Design the barrel in which a hand jack's pump plunger works. Heights are from the shoulder in the steel base on which the barrel stands.

- Base: a hub 30 mm across surrounds the barrel up to 6.5 mm. Its bore will be cut to suit, and the joint must hold oil at 92 MPa.
- Plunger: 11.92 mm in diameter. Its foot moves from 1.5 mm below the shoulder to 16.9 mm above it, and it pushes sideways with up to 1.2 kN.
- Seal: O-ring 11.6 x 2.4 mm with a 12 x 16 x 1.5 mm backup ring above it.
- The lever socket's cheeks come down to 51.5 mm.

It stands outdoors, in rain and salt. We build 4,000 a year.

A weld round the hub is the surest joint against 92 MPa, so the barrel is S355, turned to 23 mm outside with a 12 mm bore. That leaves 3.5 mm of hub round it for the weld. It is 51 mm long, which clears the cheeks by 0.5 mm and gives the plunger the longest guide.

Welding pulls the bore in. Up to 15.5 mm the bore is therefore opened to 12.5 mm, clear of the plunger, and the rest is reamed after welding. Then the outside is painted together with the base, against rain and salt, with the bore masked and oiled.

The seal groove is cut beforehand, so it sits well away from the weld, from 37 to 41.7 mm. It is 16 mm in diameter and squeezes the cord to about 2.04 mm. A 1 mm deep chamfer at the mouth leads the plunger in.

The groove is the weak spot, and sets the outside diameter. A 21 mm barrel has only 2.5 mm of wall there. As a plain ring it sees 3.77 x 92 = 347 MPa round the wall. With the 92 MPa that presses on the wall, this makes √(347² + 347 x 92 + 92²) = 401 MPa, 16% over the 345 MPa at which S355 of this thickness yields. At 23 mm the wall is 3.5 mm and sees 2.88 x 92 = 265 MPa, which makes √(265² + 265 x 92 + 92²) = 321 MPa, 7% under yield. The 5.5 mm walls on both sides support it, but with so little in hand it still needs a pressure test, from which the groove must come out no wider.

The model, in CadQuery:

```python
"""Pump barrel. Heights are from the underside of the base; the shoulder on which the barrel stands is at 25.5."""

from math import radians, tan
import cadquery as cq

POINT = 1 / tan(radians(59))  # a drill point's length for each mm of radius
BACKUP_H = 1.5
BARREL_D = 23  # leaves 3.5 of wall round the seal groove
BARREL_TOP = 76.5
PLUNGER_D = 12
BARREL_Z, CLEAR_D, CLEAR_Z, PUMP_SEAL_ROOM = 25.5, 12.5, 41, 3.2  # the bore stands clear of the plunger beside the weld

BARREL_MOUTH = [(PLUNGER_D, BARREL_TOP - 1), (PLUNGER_D + 1.2, BARREL_TOP)]
PUMP_GROOVE = PLUNGER_D + 4, BARREL_TOP - 14, PUMP_SEAL_ROOM + BACKUP_H

# The bore's outline of (diameter, z), from the foot to the mouth
BORE = [
    (0, BARREL_Z),
    (CLEAR_D, BARREL_Z),
    (CLEAR_D, CLEAR_Z),
    (PLUNGER_D, CLEAR_Z + (CLEAR_D - PLUNGER_D) / 2 * POINT),
    *BARREL_MOUTH,
    (0, BARREL_TOP),
]

bore = (
    cq.Workplane("XZ")
    .polyline([(d / 2, z) for d, z in BORE])
    .close()
    .revolve(360, (0, 0, 0), (0, 1, 0))
)

groove_d, groove_z, groove_h = PUMP_GROOVE
groove = cq.Workplane("XY", origin=(0, 0, groove_z)).circle(groove_d / 2).extrude(groove_h)

barrel = (
    cq.Workplane("XY", origin=(0, 0, BARREL_Z))
    .circle(BARREL_D / 2)
    .extrude(BARREL_TOP - BARREL_Z)
    .edges("%CIRCLE")
    .chamfer(0.5)
    .cut(bore)
    .cut(groove)
)

result = barrel
```
